On a toy workbench, a removable rack holds the tools upright between two posts. Datum: the middle of the worktop; "behind" is toward the rear.

- Posts: 15 thick before painting, centred 97 to each side, from 4 to 52 behind. Each has a level notch from the rear, 6.3 high, whose rounded end stops a 6 mm board at 24 behind.
- The rack slides in from the rear by hand and must not shift sideways.
- Three recesses in the worktop, 41 apart and 22 behind, take the butts of tools. Handles are up to 19 across, and the rack must hold them above the recesses.
- Room for two spare bolts, 12 mm thread with 22 mm heads, to hang in it.
- A 12 mm screwdriver blade stands upright 124 to each side, so the rack must end before 118.
- Load: 50 N pressed down anywhere.
- 20,000 a year.

The posts' notches call for a 6 mm board. I choose plywood, since solid wood that thin would split at the notches and holes. It is routed in one piece and painted, which uses up some of the 0.3 of height.

Two notches in the front edge, 15.6 wide, straddle the posts and stop the rack from moving sideways. They are 23 deep in a width of 42. When they stop at 24 behind, the middle of the rack lies at 22, right over the recesses.

The three holes on that line are 25 across, so that a 19 mm handle drops through easily, and 8.5 of wood stays on each side. At the middle hole, 50 N x 179 / 4 on 17 x 6 of wood gives 22 MPa, which plywood bears. Two 13 mm holes, 73 to each side, hold the spare bolts clear of tools and posts.

At 234 long, the rack ends at 117, 1 mm from the blade. The edges of the outline are rounded 1 on both faces. The rims of the holes and the upright edges at the rear corners and notch mouths are drawn square, and must be sanded round before painting.

CAD program (OpenSCAD, mm):

```openscad
/*
Rack. The origin is the middle of its underside, 22 behind the middle of the worktop; +Y points to the front.
*/

$fn = 96;

BOARD = 15; // thickness of the posts
EDGE = 1;
TIP_R = 1.5;
CORNER = 3; // the two outer corners at the front
PLAY = 0.6;
BOLT_HOLE = 13;
TOP_W = 52;
RECESS_Y = 22;
TOOL_PITCH = 41;
PANEL_X = 97;
RACK_L = 234;
RACK_W = 42;
RACK_T = 6;
RACK_HOLE = 25;
RACK_SMALL_X = 73;
POST_NOTCH = 29; // the rack slides in from the rear, notch into notch, so deep that its holes stand over the recesses
RACK_STOP = 1;
RACK_NOTCH = TOP_W - POST_NOTCH + RACK_STOP + RACK_W / 2 - RECESS_Y;

eps = 0.01;
STEPS = 10; // facets of a rounded edge

// Rounded edge as [height above the face, distance from the outline]
rounding = [
    for (i = [0:STEPS])
        let (a = 90 * i / STEPS)
        EDGE * [1 - cos(a), 1 - sin(a)]
];

module outline() {
    hull() {
        translate([-RACK_L / 2, -RACK_W / 2])
            square([RACK_L, RACK_W - CORNER]);
        for (x = [-1, 1])
            translate([x * (RACK_L / 2 - CORNER), RACK_W / 2 - CORNER])
                circle(r = CORNER);
    }
}

// Plate with its outline rounded on both faces
module plate() {
    hull()
        for (p = rounding)
            translate([0, 0, p[0]])
                linear_extrude(RACK_T - 2 * p[0])
                    offset(delta = -p[1])
                        outline();
}

module notch_slice(z, flare) {
    translate([0, 0, z])
        linear_extrude(eps, center = true)
            offset(r = TIP_R + flare)
                square([BOARD + PLAY - 2 * TIP_R, 2 * RACK_NOTCH - 2 * TIP_R], center = true);
}

// Notch that flares towards both faces, to leave rounded edges
module notch() {
    levels = concat(
        rounding,
        [for (i = [STEPS:-1:0]) [RACK_T - rounding[i][0], rounding[i][1]]]
    );
    for (i = [0:len(levels) - 2])
        hull() {
            notch_slice(levels[i][0], levels[i][1]);
            notch_slice(levels[i + 1][0], levels[i + 1][1]);
        }
}

module hole(d) {
    translate([0, 0, -eps])
        cylinder(d = d, h = RACK_T + 2 * eps);
}

module rack() {
    difference() {
        plate();
        for (x = [-PANEL_X, PANEL_X])
            translate([x, RACK_W / 2, 0])
                notch();
        for (x = [-TOOL_PITCH, 0, TOOL_PITCH])
            translate([x, 0, 0])
                hole(RACK_HOLE);
        for (x = [-RACK_SMALL_X, RACK_SMALL_X])
            translate([x, 0, 0])
                hole(BOLT_HOLE);
    }
}

rack();
```
